Two gear drives stand side by side in open pockets of a toy car's floor, and one part must hold both down and keep their motors from backing out. Datum: the midpoint between the drives at ground level; x to the car's left, y to the rear.

- Gear cases: flat tops at z 63.5, 35 mm long in y, inner faces at x ±20.
- Motors: axes at z 50.8. The left one lies at y 8.4 and its cap ends at x −5; the right one at y −8.4, ending at x 5. Two terminals, each 2 mm wide, stand 3 mm out of each cap, on the axis's upright line.
- Screw bosses: tops at z 38, at (−14.3, 8.4) and (14.3, −8.4), for 2.6 × 8 screws.
- Ceiling: z 67.3.

If the car lands on its back from 850 mm, each drive with its wheel, about 85 g, pushes up. 100,000 a year.

Each screw boss stands right behind a motor, so one feature can do both jobs. From a 60 × 31 mm plate, 1.6 thick, two wells go down 25.5 mm to the bosses. Two ribs run from each well toward the motor and end 0.1 to 0.25 mm from its cap. They sit 4.1 mm to either side of the axis, which leaves the terminals and their wires free between them.

The plate lies 10 mm onto each gear case. Two low ribs beneath it, 39.8 mm long, fit between the cases and hold them apart.

In a fall onto the roof, both drives bring 0.17 × 9.81 × 0.85 = 1.4 J. Polypropylene bends and springs back where a stiffer plastic might crack, and it is cheap. Whether the screws hold then is to be tested.

The part is the same turned half round, so it cannot be fitted the wrong way. Moulding suits the deep wells, which are drafted inside and out.

The part in build123d (millimetres):

```python
"""Drive clamp. Lies on the two drives of an axle; its wells back the motors' end caps."""

import math
from build123d import *

WALL = 1.7
RIB = 1.2
DRAFT = 1
CLEAR = 3.1
WELL = 8.6
WELL_BORE = 5.8
WHEEL_R = 30
MODULE = 0.5
PINION_TEETH = 12
WHEEL_TEETH = 32
CENTRES = MODULE * (PINION_TEETH + WHEEL_TEETH) / 2
TRAIN_WAYS = (55, 165, 80, -10)  # from the output to gears 3, 2, 1 and the motor
DRIVE_X = 20  # from the middle to each gear case's inner face, where its motor seats
CASE_TOP = 33.5
MOTOR_L = 25
CLAMP_T, CLAMP_SCREW_X, CLAMP_JOINT_Z = 1.6, 14.3, 38
CLAMP_Z = WHEEL_R + CASE_TOP


def tan(degrees):
    return math.tan(math.radians(degrees))


def polar(r, degrees):
    return r * math.cos(math.radians(degrees)), r * math.sin(math.radians(degrees))


UP = (0, 0, 1)
TRAIN = [tuple(sum(polar(CENTRES, way)[i] for way in TRAIN_WAYS[:k]) for i in (0, 1)) for k in range(5)]
MOTOR_U, MOTOR_V = TRAIN[4]
CLAMP_SCREWS = [(-s * CLAMP_SCREW_X, s * MOTOR_U) for s in (-1, 1)]


def level(z):
    return Plane.XY.offset(z)


def rect(x0, x1, y0, y1):
    return [(x0, y0), (x1, y0), (x1, y1), (x0, y1)]


def centred(w, h, x=0, y=0):
    return rect(x - w / 2, x + w / 2, y - h / 2, y + h / 2)


def prism(plane, outline, height, draft=0, corner=0):
    """An outline extruded from a plane, to either side, narrowing by its draft."""
    with BuildPart() as solid:
        with BuildSketch() as sketch:
            Polygon(*outline, align=None)
            if corner:
                fillet(sketch.vertices(), corner)
        extrude(amount=abs(height), taper=draft)
        if height < 0:
            mirror(about=Plane.XY, mode=Mode.REPLACE)
    return solid.part.moved(plane.location)


def stub(at, way, d, length, draft=0):
    """A round post or hole, d across at its start, narrowing by its draft or widening if that is negative."""
    seat = Plane(at, z_dir=way)
    return Solid.make_cone(d / 2, d / 2 - length * tan(draft), length, seat) if draft else Solid.make_cylinder(d / 2, length, seat)


cap = MOTOR_L - DRIVE_X + 0.1
with BuildPart() as half:
    add(stub((-CLAMP_SCREW_X, MOTOR_U, CLAMP_JOINT_Z), UP, WELL - 0.4, CLAMP_Z - CLAMP_JOINT_Z, -DRAFT / 2))
    for side in (-1, 1):
        add(prism(level(CLAMP_Z), centred(CLAMP_SCREW_X - cap, 1.6, -(CLAMP_SCREW_X + cap) / 2, MOTOR_U + side * 4.1), -16, DRAFT / 2))
    add(prism(level(CLAMP_Z), centred(2 * DRIVE_X - 0.2, RIB, 0, 14.6), -1.8))
with BuildPart() as clamp:
    add(prism(level(CLAMP_Z), centred(2 * DRIVE_X + 20, 31), CLAMP_T, corner=3))
    with PolarLocations(0, 2):
        add(half.part)
    for x, y in CLAMP_SCREWS:
        add([stub((x, y, CLAMP_JOINT_Z + WALL), UP, WELL_BORE - 0.2, 30, -DRAFT / 2), stub((x, y, CLAMP_JOINT_Z), UP, CLEAR, WALL)], mode=Mode.SUBTRACT)

result = clamp.part
```
